- Takes up the space between a 6004 ball bearing and the circlip that keeps it on a vertical shaft, so that the shaft has no end play in the bearing.
- Shaft: 20.01 mm. Heights count from the shoulder under the bearing.
- Bearing: 12 mm wide, up to 0.12 mm less. Its inner ring is 27 mm across; the outer ring stands still.
- Circlip: 1.2 mm thick, 23.4 mm across, held by a groove whose upper wall is 14.7 mm up.
- Thrust: 80 N, from 3 bar on a 17 mm shaft seal plus the weight of the rotating parts.
- Turns at 7860 rpm. A leak from the seal above may wet it.
- 200 a year, each fitted to its own shaft.

Nominally the space is 14.7 - 12 - 1.2 = 1.5 mm, but the bearing alone may vary it by 0.12 mm. A fixed washer would either leave play or keep the circlip out of its groove. So this is a plain ring, made 2 mm thick, whose faces are ground at fitting until the circlip just enters.

The 2 mm gives stock for that grinding: with the narrowest bearing the space is 1.5 + 0.12 = 1.62 mm, and a 1.5 mm ring would leave 0.12 mm of end play. From 2 mm there is 2 - 1.62 = 0.38 mm to grind off even then, and 0.5 mm at the nominal space.

The outside is 26 mm. That supports the whole circlip and stays within the 27 mm inner ring, so nothing rubs on the ring that stands still. The 20.1 mm bore slides over the shaft by hand.

Stainless 316 resists a leak. Stress does not matter: the circlip touches about 113 mm², so 80 N gives under 1 MPa. The faces stay plain and parallel, without chamfers, as that is all grinding needs.

The part in CadQuery (millimetres):

```python
"""Bearing spacer. Ground to suit, so that the circlip just enters its groove."""

import cadquery as cq

SLIP_BORE = 20.1
SPACER_D = 26
SPACER_H = 2  # with stock to grind; once fitted it is about 1.5

result = (
    cq.Workplane("XY")
    .circle(SPACER_D / 2)
    .circle(SLIP_BORE / 2)
    .extrude(SPACER_H)
)
```
